Inside the square column of a mobile X-ray unit, a long compression spring balances the arm, and this piece keeps it straight. The spring is 63 mm outside, 830 mm long when free, and works between 519 and 635 mm under 2.4 to 3.8 kN; a 64.5 mm piston pushes it from below. The column's bore is 72 mm square. The guide stands on a pad, and the spring's fixed seat lies 695.5 mm above that pad. It is dry and shut in, and the spring's lower end slides up to 116 mm as the arm swings. Yearly need: 200.

A spring thirteen times as long as it is wide bows sideways under load, so it needs support along its whole length, with little friction and no rattle of steel on steel. A length of PVC tube does this. It is sawn square and needs no other work.

The tube is 69 mm outside with a 2 mm wall. That is not a stock pipe size (63 and 75 mm are the nearest), so it is extruded to order, about 140 m a year. Its 65 mm bore leaves 1 mm round the spring and 0.25 mm round the piston, which therefore runs true. Outside, 1.5 mm remains to each wall of the column, enough to slide the guide in from below. The column's walls back up the thin tube if the spring presses it sideways.

At 693 mm it ends 2.5 mm under the seat. It is held endways without screws and carries none of the spring's force.

The gap is there for warmth and the saw. Over this length PVC grows about 0.04 mm more than the steel column for each degree, so 40 degrees of warming take 1.6 mm, and a saw cut can be 0.5 mm out by itself. Together that is 2.1 mm, and 0.4 mm is left. A gap of 0.2 mm would close after 5 degrees, and the guide would then jam between pad and seat, or hold the column off its pad.

The part in OpenSCAD (millimetres):

```openscad
// Spring guide.

$fn = 192;

PL10 = 9.53;
BASE_Z = 120;
FOOT_Z = BASE_Z + PL10;
SEAT_Z = 825;
GUIDE_D = 69;
GUIDE_WALL = 2;
END_GAP = 2.5;  // under the seat: PVC outgrows the steel column, and a saw cut varies

module sleeve(outer, bore, length) {
    linear_extrude(height = length)
        difference() {
            circle(d = outer);
            circle(d = bore);
        }
}

sleeve(GUIDE_D, GUIDE_D - 2 * GUIDE_WALL, SEAT_Z - FOOT_Z - END_GAP);
```
